The skeleton of a robot hand joins four finger modules, a thumb and two circuit boards to the wrist. From the hand face's centre (z toward the fingers, palm toward −y), the wrist ring ends at z 2.4, with four M3 screws on a 30 mm circle and a 2 mm dowel at x −11, y 10.

Knuckles stand at (29, 1.5, 83.5), (10, 3, 87), (−10, 3, 84.5) and (−29, 1.5, 77.5), fanned 8, 3.5, 1 and −5°, the outer two rolled −4 and 7°; their 11.4 mm bases seat 2.5 mm palmward, with M2 threads 12 and 18 mm below. The thumb's carrier turns at x 13.5, y −7.5 between 4 × 9 × 4 bearings, from z 11.6 to 39.5; its worm, with an M8 × 0.5 motor nose, crosses at y 3.5, z 14.5. Boards seat at y 14.2 and −6.9, shells at y 17 and −8 to −13.6, on M2 screws. A 196 N pull acts 24 mm palmward; 500 a year.

Everything here depends on position: bearings, worm and four knuckles all refer to the wrist's face. One milled piece holds them better than a bolted set, and 7075-T6 keeps it thin.

A 4.6 mm foot takes the wrist's screws. From it a spine 20 mm wide and 4.5 mm thick rises to a plate with a tab under each knuckle. The pull acts about 20 mm in front of the spine; with 15.3 mm of width left beside its cable slot, 196 × 20 / 52 mm³ gives about 75 MPa. The step at z 46 is weaker: spine and plate share only 3 mm of thickness there, and with the arm's root left out, 196 × 20.5 / 30 mm³ gives about 134 MPa. 7075-T6 yields at about 500 MPa, so both hold. Under each knuckle screw's head 2 mm of metal remains.

The thumb's two bearing seats are bored from above in one line, so they align. The upper arm starts at z 40, which lets the carrier slide in with 0.5 mm to spare before its top bearing is pressed down. The worm's bore also runs from one side: thread, worm room, then a shouldered bush seat. Posts 4.4 mm across carry boards and shells; only the back shell's lower two are blocks, 6 mm wide.

CAD program (CadQuery, mm):

```python
"""Palm frame."""

import math
import cadquery as cq

PIN_D = 2
LEAD_IN = 0.3
PITCHES = {2: 0.4, 2.5: 0.45, 3: 0.5, 4: 0.7, 8: 0.5}
CLEAR = {2: 2.4, 2.5: 2.9, 3: 3.4, 4: 4.5, 6: 6.6}
CAP_HEAD = {2: 3.8, 2.5: 4.5, 3: 5.5, 4: 7, 6: 10}
BEARINGS = {"684": (4, 5.6, 9, 4), "688": (8, 10.6, 16, 5), "6800": (10, 12.9, 19, 5)}
DRIVE_BUSH_D = 7
DRIVE_BUSH_L = 3
TIGHT, SHOULDER = 0.01, 0.3       # interference in the pressed bearings' seats (N7); step at the end of a reamed seat
FINGERS = {"Index": (29, 1.5, 83.5, 8, -4, 31, "Short"), "Middle": (10, 3, 87, 3.5, 0, 36, "Long"),
           "Ring": (-10, 3, 84.5, 1, 0, 34, "Long"), "Little": (-29, 1.5, 77.5, -5, 7, 28, "Short")}
BASE_W = 11.4
BASE_SEAT = -2.5
BASE_CHIN = -9.2
BASE_SCREWS = (-12, -18)
NOSE_D = 8
NOSE_L = 3.2
WHEEL_W = 5
WHEEL_HUB = 0.4
WORM_SPAN = 12
CENTRES = 11
RIM_R = 8.7
SWING_X = 13.5
SWING_Y = -7.5
WORM_Z, CARRIER_TOP = 14.5, 39.5
ARM_UNDER, ARM_TOP = CARRIER_TOP + 0.5, CARRIER_TOP + 4.2   # the frame's arm over the carrier; its bearing is pressed down on to the carrier afterwards
ROOF = -13.5
RING_T = 2.4
FOOT_D = 36
FOOT_TOP = 7
BOLT_R = 15
DOWEL_AT = (-11, 10)
PLATE_FRONT, PLATE_BACK, SPINE_FRONT, SPINE_BACK, SPINE_X, POST_D = -5, 1.3, -6.5, -2, (-16.5, 3.5), 4.4
KEEPER_AT = (SWING_X - 6.1, SWING_Y - 1.4)
LEAD_WAY_AT, LEAD_WAY = (-3.2, -1.6), (4.7, 12)   # passes the plug on the hand socket's lead
THUMB_WAY_X = -1
THUMB_WAY_Z = (48.5, 61)
BOARD_Y = 14.2
BOARD_SCREWS = [(16.9, 58), (-18.6, 58), (-2, 32)]
BACK_SEAT, BACK_SCREWS = 17, [(-0.9, 66.5), (6, 11), (-6, 11)]
PALM_SCREWS = [(20.5, 66.6, -8), (-19, 51, -9.3), (-12.5, 12.5, -13.6)]
POWER_Y = -6.9
POWER_SCREWS = [(-1, 42), (-1, 29)]


def polar(r, angle, about=(0, 0)):
    return about[0] + r * math.cos(math.radians(angle)), about[1] + r * math.sin(math.radians(angle))


def turned(point, angle):
    return polar(math.hypot(*point), math.degrees(math.atan2(point[1], point[0])) + angle)


def moved(point, by):
    return point[0] + by[0], point[1] + by[1]


WORM_END = WORM_SPAN / 2 + DRIVE_BUSH_L
WORM_MOTOR = WORM_END + NOSE_L
WHEEL_FACE = WHEEL_W / 2 + WHEEL_HUB
X, Y, Z = cq.Vector(1, 0, 0), cq.Vector(0, 1, 0), cq.Vector(0, 0, 1)


def in_palm(finger, across, along):
    """The (x, z) in the hand of a place beside and above a knuckle."""
    x, _, z, fan, *_ = FINGERS[finger]
    return moved(turned((across, along), -fan), (x, z))


def knuckle(finger):
    """A finger's own frame in the hand."""
    x, y, z, fan, roll, *_ = FINGERS[finger]
    return cq.Location((x, y, z)) * cq.Location((0, 0, 0), (0, 1, 0), fan) * cq.Location((0, 0, 0), (0, 0, 1), roll)


def outline(corners):
    """A sketch through corners (u, v) or (u, v, radius)."""
    sketch, spans = cq.Sketch(), []
    for before, here, after in zip(corners[-1:] + corners[:-1], corners, corners[1:] + corners[:1]):
        p, r = cq.Vector(*here[:2]), sum(here[2:])
        a, b = (cq.Vector(*before[:2]) - p).normalized(), (cq.Vector(*after[:2]) - p).normalized()
        half = math.acos(a.dot(b)) / 2
        reach = r / math.tan(half)
        spans.append((p + a * reach, p + (a + b).normalized() * (r / math.sin(half) - r), p + b * reach, r))
    for (start, middle, end, r), following in zip(spans, spans[1:] + spans[:1]):
        if r:
            sketch = sketch.arc(start, middle, end)
        sketch = sketch.segment(end, following[0])
    return sketch.assemble()


def belt(*circles):
    """A sketch inside a belt laid anticlockwise round circles (u, v, radius); a radius of 0 is a corner."""
    runs, sketch = [], cq.Sketch()
    for (u, v, r), (u2, v2, r2) in zip(circles, circles[1:] + circles[:1]):
        way = math.degrees(math.atan2(v2 - v, u2 - u) - math.acos((r - r2) / math.hypot(u2 - u, v2 - v)))
        runs.append((way, polar(r, way, (u, v)), polar(r2, way, (u2, v2))))
    for (u, v, r), (came, _, start), (goes, end, ahead) in zip(circles, runs[-1:] + runs[:-1], runs):
        if r:
            sketch = sketch.arc(start, polar(r, came + (goes - came) % 360 / 2, (u, v)), end)
        sketch = sketch.segment(end, ahead)
    return sketch.assemble()


def rect(u0, u1, v0, v1, r=0):
    return outline([(u0, v0, r), (u1, v0, r), (u1, v1, r), (u0, v1, r)])


def disc(d, at=(0, 0)):
    return cq.Sketch().push([at]).circle(d / 2)


def along_x(sketch, x0, x1):
    """Extrudes a sketch in (y, z)."""
    return cq.Workplane("YZ", origin=(x0, 0, 0)).placeSketch(sketch).extrude(x1 - x0)


def along_y(sketch, y0, y1):
    """Extrudes a sketch in (x, z)."""
    return cq.Workplane("XZ", origin=(0, y0, 0)).placeSketch(sketch).extrude(y0 - y1)


def along_z(sketch, z0, z1):
    return cq.Workplane("XY", origin=(0, 0, z0)).placeSketch(sketch).extrude(z1 - z0)


def hole(at, way, *steps):
    """The room of a hole from a point: (diameter, depth) for each step, the widest first."""
    room = cq.Workplane()
    for d, depth in steps:
        room = room.union(cq.Solid.makeCylinder(d / 2, depth, cq.Vector(*at), way))
    return room


def thread(d, depth):
    """The steps of a blind tapped hole: the thread, and the drilled room under the tap."""
    return (d, depth), (d - PITCHES[d], depth + 2 * PITCHES[d])


def worm_bore(at, way, relief):
    """The thread of gearmotor and adjuster, the worm's room, the seat of the far bush, and beyond its shoulder a relief of some depth."""
    core, seat = NOSE_D - PITCHES[NOSE_D], NOSE_L + 2 * WORM_END
    return hole(at, way, (NOSE_D, NOSE_L + DRIVE_BUSH_L), (core, seat - DRIVE_BUSH_L), (DRIVE_BUSH_D, seat), (DRIVE_BUSH_D - 2 * SHOULDER, seat + relief))


WHEEL_ROOM = 2 * RIM_R + 0.4


def frame_top():
    """The upper edge of the frame's plate: a tab under each knuckle."""
    corners, sill, top = [], ROOF - 0.8, BASE_CHIN - 0.1
    for finger in FINGERS:
        corners += [(*in_palm(finger, across, along), r) for across, along, r in ((8.4, sill, 1.5), (4.6, sill, 1.5), (4.6, top, 1.5), (-4.6, top, 1.5), (-4.6, sill, 1.5), (-8.4, sill, 1.5))]
    return corners


swing, worm, seat = (SWING_X, SWING_Y), (SWING_Y + CENTRES, WORM_Z), WORM_Z - WHEEL_FACE
_, _, bearing_d, bearing_w = BEARINGS["684"]
boss, start, deck, roof = bearing_d / 2 + 1.2, SWING_X - WORM_MOTOR, seat - 0.3, WORM_Z + 5.2

part = along_y(outline([in_palm("Index", 3.3, BASE_CHIN - 0.1), *frame_top()[3:-3], in_palm("Little", -3, BASE_CHIN - 0.1), (-29.5, 46, 3), (8.5, 46), (8.5, 48), (14, 48), (28, 53, 3)]), PLATE_FRONT, PLATE_BACK)
for finger in FINGERS:
    base = along_z(rect(-BASE_W / 2 - 0.05, BASE_W / 2 + 0.05, BASE_SEAT, 5), -45, 0)
    under = along_y(rect(-6.2, 6.2, ROOF - 1.6, 0, 1.6), BASE_SEAT - 10, BASE_SEAT - 2)
    part = part.cut(base.val().moved(knuckle(finger))).cut(under.val().moved(knuckle(finger)))

# Foot and spine, with the way of the socket's lead
(x, y), slot, reach = LEAD_WAY_AT, LEAD_WAY[0] / 2, LEAD_WAY[1] / 2
foot = along_z(disc(FOOT_D), RING_T, FOOT_TOP).intersect(along_z(disc(50, polar(8.5, 140)), RING_T, FOOT_TOP))   # cut back to clear the rubber bellows round the thumb's root
part = (
    part.union(foot)
    .union(along_y(rect(*SPINE_X, FOOT_TOP, 46.5), SPINE_FRONT, SPINE_BACK))
    .cut(along_y(rect(x - slot, x + slot, 0, 15, 2.3), SPINE_FRONT, SPINE_BACK))
    .cut(along_z(rect(x - slot, x + slot, y - reach, y + reach, 2.3), RING_T, FOOT_TOP))
)

# Seats of the thumb's swing bearings, and the housing of its worm
gusset = (
    cq.Workplane("XZ", origin=(0, SPINE_BACK, 0))
    .moveTo(start - 2.1, FOOT_TOP)
    .threePointArc(polar(2.1, -45, (start - 2.1, FOOT_TOP + 2.1)), (start, FOOT_TOP + 2.1))
    .lineTo(start, FOOT_TOP)
    .close()
    .extrude(SPINE_BACK - 2)
)
part = (
    part.union(along_z(outline([(start, SWING_Y - boss), (SWING_X + boss, SWING_Y - boss, boss), (SWING_X + boss, worm[0] + 5.4), (start, worm[0] + 5.4)]), FOOT_TOP - 0.5, deck))
    .union(along_z(belt((*swing, boss), (SWING_X, -0.5, 0), (SPINE_X[1], -0.5, 0), (SPINE_X[1], SPINE_FRONT, 0), (*KEEPER_AT, 2.2)), ARM_UNDER, ARM_TOP))
    .union(along_y(rect(0, 8.5, ARM_UNDER, 47), SPINE_FRONT, -0.5))
    .union(along_x(rect(worm[0] - 4.6, worm[0] + 5.4, WORM_Z - 4.8, roof, 1.5), start, SWING_X + WORM_END + 1.1))
    .union(along_z(rect(start, SPINE_X[1], SPINE_FRONT, 1), FOOT_TOP, roof))
    .union(gusset)
    .cut(along_y(rect(SWING_X - WORM_SPAN / 2, SWING_X + WORM_SPAN / 2, deck, roof + 3, 1.6), -5, worm[0] - 2.1))
    .cut(along_z(disc(WHEEL_ROOM, swing), deck, roof))
    .cut(along_z(disc(bearing_d + 2 * LEAD_IN, swing), ARM_TOP, 90))
    .cut(hole((*swing, ARM_TOP), -Z, (bearing_d - TIGHT, ARM_TOP + bearing_w - seat), (bearing_d - 2 * SHOULDER, ARM_TOP + bearing_w - seat + 0.6)))
    .cut(cq.Solid.makeCone(bearing_d / 2 + LEAD_IN, (bearing_d - TIGHT) / 2, LEAD_IN + TIGHT / 2, cq.Vector(*swing, ARM_TOP), -Z))
    .cut(along_z(disc(2, KEEPER_AT), ARM_UNDER, ARM_TOP))
    .cut(along_y(rect(THUMB_WAY_X - slot, THUMB_WAY_X + slot, *THUMB_WAY_Z, 2.3), PLATE_FRONT, PLATE_BACK))
)

# Posts of the boards and the back shell
for x, z in BACK_SCREWS[1:]:
    part = part.union(along_y(rect(x - 3, x + 3, FOOT_TOP - 2, z + 3, 1.5), worm[0] + (5 if x > 0 else 7), BACK_SEAT))
for places, top in ((BOARD_SCREWS, BOARD_Y), (BACK_SCREWS, BACK_SEAT)):
    for x, z in places:
        part = part.union(along_y(disc(POST_D, (x, z)), SPINE_BACK - 0.5 if z > 20 else 11, top))
        part = part.cut(hole((x, top, z), -Y, *thread(2, 5.2)))
part = part.cut(worm_bore((start, *worm), X, 0.6))
for x, z in POWER_SCREWS:
    part = part.union(along_y(disc(POST_D, (x, z)), POWER_Y, SPINE_FRONT))
    part = part.cut(hole((x, POWER_Y, z), Y, *thread(2, 3.6)))
for x, z, end in PALM_SCREWS:
    part = part.union(along_y(disc(POST_D, (x, z)), end, PLATE_FRONT))
    part = part.cut(hole((x, end, z), Y, *thread(2, 4.6)))
for finger in FINGERS:
    for z in BASE_SCREWS:
        screw = hole((0, BASE_SEAT - 8, z), Y, (CAP_HEAD[2] + 0.4, 6), (CLEAR[2], 8))
        part = part.cut(screw.val().moved(knuckle(finger)))
for angle in range(0, 360, 90):
    part = part.cut(hole((*polar(BOLT_R, angle), RING_T), Z, *(thread(3, 5.5) if angle == 0 else [(3, FOOT_TOP - RING_T)])))
part = part.cut(along_z(disc(PIN_D, DOWEL_AT), RING_T, FOOT_TOP))

result = part
```
